A driverless warehouse truck carries its navigation sensor and a display head on a post, and we need that post. It stands on a 10 mm steel shelf, over a 60 mm hole on its axis. Its upper end, 466 mm above the shelf, takes a turned steel cap that will be made to suit it. Three cables of 7, 6 and 4 mm come in from the left, centred 117 mm above the shelf, and go up through the cap. A cover with a slot 109.6 mm wide slides past the post. Head and sensor weigh about 20 kg. Somebody may shove them with 500 N, 880 mm above the shelf, and the sensor should hardly lean. It works indoors; 120 a year.

The post has to be stiff, hollow and narrower than 109.6 mm. A round steel tube does all three and only needs sawing and drilling. I take 101.6 x 4 mm in S235, which leaves 4 mm each side in the cover's slot, and cut it to 466 mm.

The shove gives 500 N x 0.88 m = 440 N m at the foot, or 15 N/mm². At the cable port it is about 17 N/mm². Stiffness is the better reason for the diameter: under that shove the tube itself leans only about 0.03°.

The port is one 25 mm hole through the left wall only, centred 117 mm up. The three cables pass it as a bundle, and the opposite wall stays whole. Both ends are square and plain for welding to shelf and cap.

CAD program (CadQuery, mm):

```python
"""Neck post."""

import cadquery as cq

SHELF_Z = 1108
SHELF_T = 10
HEAD_Z = 1610
POST_D = 101.6
POST_WALL = 4
POST_CAP_H = 20
DISC_T = 6
POST_TOP = HEAD_Z - DISC_T
POST_PORT = 25
POST_PORT_Z = 1235

POST_L = POST_TOP - POST_CAP_H - SHELF_Z - SHELF_T

port = (
    cq.Workplane("YZ")
    .moveTo(0, POST_PORT_Z - SHELF_Z - SHELF_T)
    .circle(POST_PORT / 2)
    .extrude(-POST_D)
)

result = (
    cq.Workplane("XY")
    .circle(POST_D / 2)
    .circle(POST_D / 2 - POST_WALL)
    .extrude(POST_L)
    .cut(port)
)
```
